- This pinion drives the roll axis of a robot's forearm.
- It sits on a gearbox shaft of 16 mm with a 5 × 25 mm key. Measured out from the gearbox's face, the shaft's shoulder is at 4 mm and its end at 31 mm, with an M6 thread in it.
- It meshes with a 96-tooth spur gear, module 1.25, 20° pressure angle, whose teeth lie from 16 to 32 mm. The ratio is 4 to 1 and the centre distance is set to 75 mm at assembly.
- The room round it is a 34 mm bore that ends at 39 mm; an end plate and screw head need 6.3 mm of that.
- Peak torque at the forearm is 210 N m, in both directions, with little play allowed. It runs in grease.
- Yearly need: 100.

A ratio of 4 gives 24 teeth and a tip diameter of 32.5 mm, which clears the 34 mm bore by 0.75 all round. Peak torque here is 210 / 4 = 52.5 N m, or 3.5 kN at the 15 mm pitch radius. That load reverses, so I use 16MnCr5, turned, hobbed and case-hardened, with teeth over the wheel's full 16 mm.

The hub behind the teeth is 26 mm across, just under the 26.9 mm root circle, so the hob runs out freely. About 2.8 mm of steel remains between the keyway's corners and the tooth roots.

The pinion is 28 mm long, from the shoulder to 32 mm. It stands 1 mm beyond the shaft's end, so an end plate clamps the pinion and not the shaft.

Teeth are thinned by only 0.015 mm, because the centre distance is adjustable.

The part in CadQuery (millimetres):

```python
"""J4 pinion. The gearbox's face lies on z = 0, and the shaft points to -z."""

import math
import cadquery as cq

LEAD_IN = 0.5  # chamfer of bores, spigots and shaft ends

PRESSURE_ANGLE = math.radians(20)
SET_BACKLASH = 0.015  # comes off a tooth in an axis's last stage, whose mesh is set at assembly

KEY_SEAT = {4: (2.5, 1.8), 5: (3, 2.3), 6: (3.5, 2.8)}  # DIN 6885: depth in the shaft and in the hub


def flank_of(module, count, backlash):
    """Radius and half angle of an involute tooth, from its root to past its tip."""
    pitch = module * count / 2
    base, root, tip = pitch * math.cos(PRESSURE_ANGLE), pitch - 1.25 * module, pitch + 1.05 * module
    involute = lambda r: math.tan(a := math.acos(min(base / r, 1))) - a
    radii = [root, base + 0.05 * module, (base + tip) / 2 - 0.1 * module, tip]
    return [(r, (math.pi * module / 2 - backlash) / (2 * pitch) + involute(pitch) - involute(r)) for r in radii]


def gap_of(flank, start, end):
    """The gap between two teeth, from the points of its upper flank."""
    (u0, v0), (u1, v1), (u2, v2), (u3, v3) = flank
    return (
        cq.Workplane("XY", origin=(0, 0, start))
        .moveTo(u0, v0)
        .lineTo(u1, v1)
        .threePointArc((u2, v2), (u3, v3))
        .lineTo(u3 + 1, v3)
        .lineTo(u3 + 1, -v3)
        .lineTo(u3, -v3)
        .threePointArc((u2, -v2), (u1, -v1))
        .lineTo(u0, -v0)
        .close()
        .extrude(end - start)
    )


GEARBOX_SHAFT = 16
GEARBOX_SHOULDER = -4
HUB = 26
KEY = 5
MODULE, COUNT = 1.25, 24
TEETH_START, TEETH_END = -32, -16

tip = MODULE * (COUNT + 2) / 2
hub = HUB / 2
bore = GEARBOX_SHAFT / 2

# A piece turned about z, with a chamfer on every outer edge
pinion = (
    cq.Workplane("XZ")
    .polyline([
        (tip - LEAD_IN, TEETH_START),
        (tip, TEETH_START + LEAD_IN),
        (tip, TEETH_END - LEAD_IN),
        (tip - LEAD_IN, TEETH_END),
        (hub, TEETH_END),
        (hub, GEARBOX_SHOULDER - LEAD_IN),
        (hub - LEAD_IN, GEARBOX_SHOULDER),
        (bore + LEAD_IN, GEARBOX_SHOULDER),
        (bore, GEARBOX_SHOULDER - LEAD_IN),
        (bore, TEETH_START + LEAD_IN),
        (bore + LEAD_IN, TEETH_START),
    ])
    .close()
    .revolve(360, (0, 0), (0, 1))
)

# Spur teeth about z, with a tooth on +x
half = math.pi / COUNT
flank = [(r * math.cos(half - a), r * math.sin(half - a)) for r, a in flank_of(MODULE, COUNT, SET_BACKLASH)]
gap = gap_of(flank, TEETH_START, TEETH_END)
gaps = cq.Workplane("XY").polarArray(0, 180 / COUNT, 360, COUNT).eachpoint(gap.val())
pinion = pinion.cut(gaps)

# Keyway
keyway = cq.Workplane("XY", origin=(0, 0, TEETH_START)).box(
    bore + KEY_SEAT[KEY][1], KEY, GEARBOX_SHOULDER - TEETH_START, centered=(False, True, False)
)
result = pinion.cut(keyway)
```
